- Covers one half of a carton clamp's linkage from above and at the end, to keep hands off the cranks.
- Datum: the clamp's centre line; x outward, z from the carton's top.
- It lies between two side plates 52 mm apart. Their edge runs through x 50, z 178; 58, 147; 88, 147; 130, 115; and 130, 67.
- Guide block: top at z 176.5, M4 threads at x 37, y ±13.
- The lifting bar moves up and down inside x 25.
- A jaw's lug comes out to x 127 at z 82. The jaw's slide passes below z 46, and its guide ends at x 115.
- On the two inmost settings the jaw's knob, 30 mm across, passes under the hood's end, up to z 64.
- Loads: hands and knocks. It comes off for greasing.
- 600 a year.

The side plates already draw the housing's outline, so the hood is one strip that follows it, flush with their edges. Four bends do that. DC01 in 1.5 mm bends sharply without cracking, with an inside radius of 1.5 mm.

The strip is 51.6 mm wide, which leaves 0.2 mm at each side plate: it drops in, and no finger follows. It starts at x 28, 3 mm clear of the moving bar. Its end wall goes down to z 52, 6 mm above the slide: if it ended level with the side plates, at z 67, the 21 mm left would let a finger in from the end. The wall's inner face stands at x 128.5, so the jaw's lug passes with 1.5 mm to spare.

Two M4 screws in 4.5 mm holes fix it to the guide block, and two more hold the end wall, so greasing costs four screws. It is powder-coated after bending and welding, with its two nuts plugged.

From z 110 to its foot the end wall has a flap on each side, folded back inside the side plate as far as x 116, 1 mm from the guide. The slide is only 30 mm wide, and a finger could still come up beside it, through 9 by 13 mm. So the foot of each flap is folded inward, level, as far as y ±16: that leaves 6 mm to the slide, and clears the crank pins, which end at y 14.5. Short slits keep the bends from tearing where they end.

A strip held only at its top would be too limp for hands and knocks: even if it ended at z 67, 6 N at its foot would push it in by 1.5 mm, onto the lug. So an M4 x 10 screw through each side plate, at x 122 and z 100, holds the flap by a square weld nut on its inside. A harder push ends on the guide, which the flaps meet after 1 mm, before the wall meets the lug.

Two changes are asked of the neighbours' designers, and the hood can't be fitted without them. Each side plate needs a 4.5 mm hole at x 122, z 100, and its mirror image for the other half's hood. The jaw's knob would hit the end wall, so an M8 x 45 button-head screw must take its place: its head is 4.4 mm high and reaches z 50.4, 1.6 mm below the wall. The jaw's second screw is of that kind already, so setting the jaw takes no other key.

The model, in build123d:

```python
"""Clamp hood."""

from functools import cache
from build123d import *

CLEAR = {3: 3.4, 4: 4.5, 5: 5.5, 6: 6.6, 8: 9, 10: 11, 12: 13.5, 16: 18}
CLAMP_GAP = 52
HOOD_T, HOOD_START, HOOD_SCREW = 1.5, 28, (37, 13)
HOOD_FOOT, FLAP_TOP, FLAP_BACK, FLAP_SCREW = 52, 110, 116, (122, 100)  # the foot stays 6 above the slide
FLAP_Y = CLAMP_GAP / 2 - 0.2 - HOOD_T / 2  # middle of the flap's sheet
LIP_Y, LIP_END, SLIT = 16, 125, (1.5, 4)  # the lips close the gaps beside the slide; slits, width and depth, free the ends of the bends
TOWER = [(50, 178), (58, 147), (88, 147), (130, 115), (130, 67)]  # half of the housing's outline, from its top
HOOD_PATH = [(HOOD_START, 177.25), (49.4, 177.25), (57.4, 146.25), (87.7, 146.25), (129.25, 114.6), (129.25, FLAP_TOP)]  # the flaps' section goes on from there
WALL_X = HOOD_PATH[-1][0]
UP = (0, 0, 1)
HIGH = (Align.CENTER, Align.CENTER, Align.MAX)


def facing(point, way):
    """A place on a face whose outward normal is way: holes and screws run against it."""
    return Location(Plane(origin=point, z_dir=way))


def on(points, z, way=UP):
    return [facing((x, y, z), way) for x, y in points]


def folded(path, thickness, radius, plane=Plane.XZ):
    """The section of a bent sheet, from its middle line."""
    with BuildSketch(plane) as shape:
        with BuildLine():
            FilletPolyline(*path, radius=radius + thickness / 2)
        trace(line_width=thickness)
    return shape.sketch


@cache
def bore(d, depth):
    with BuildPart() as hole:
        Cylinder(d / 2, depth, align=HIGH)
    return hole.part


def holes(places, tool):
    """Cuts one hole at each place into the part being built."""
    with Locations(*places):
        add(tool, mode=Mode.SUBTRACT)


with BuildPart() as hood:
    extrude(folded(HOOD_PATH, HOOD_T, HOOD_T), CLAMP_GAP / 2 - 0.2, both=True)
    with Locations(*[(WALL_X, s * CLAMP_GAP / 2, FLAP_TOP) for s in (-1, 1)]):
        Box(2 * SLIT[1], 2 * SLIT[1], 2 * SLIT[0], mode=Mode.SUBTRACT)
    # the end wall, with the bends of its flaps
    extrude(folded([(LIP_END, FLAP_Y), (WALL_X, FLAP_Y), (WALL_X, -FLAP_Y), (LIP_END, -FLAP_Y)], HOOD_T, HOOD_T, Plane.XY.offset((HOOD_FOOT + FLAP_TOP) / 2)),
            (FLAP_TOP - HOOD_FOOT) / 2, both=True)
    with Locations(*[(LIP_END, s * CLAMP_GAP / 2, HOOD_FOOT) for s in (-1, 1)]):
        Box(2 * SLIT[0], 2 * SLIT[1], 2 * SLIT[1], mode=Mode.SUBTRACT)
    for s in (-1, 1):  # each flap, with the lip at its foot
        extrude(folded([(s * FLAP_Y, FLAP_TOP), (s * FLAP_Y, HOOD_FOOT + HOOD_T / 2), (s * LIP_Y, HOOD_FOOT + HOOD_T / 2)], HOOD_T, HOOD_T, Plane.YZ.offset((FLAP_BACK + LIP_END) / 2)),
                (LIP_END - FLAP_BACK) / 2, both=True)
    holes(on([(HOOD_SCREW[0], s * HOOD_SCREW[1]) for s in (-1, 1)], TOWER[0][1]), bore(CLEAR[4], HOOD_T))
    holes([facing((FLAP_SCREW[0], s * (FLAP_Y + HOOD_T / 2), FLAP_SCREW[1]), (0, s, 0)) for s in (-1, 1)], bore(CLEAR[4], HOOD_T))  # an M4 weld nut sits behind each

result = hood.part
```
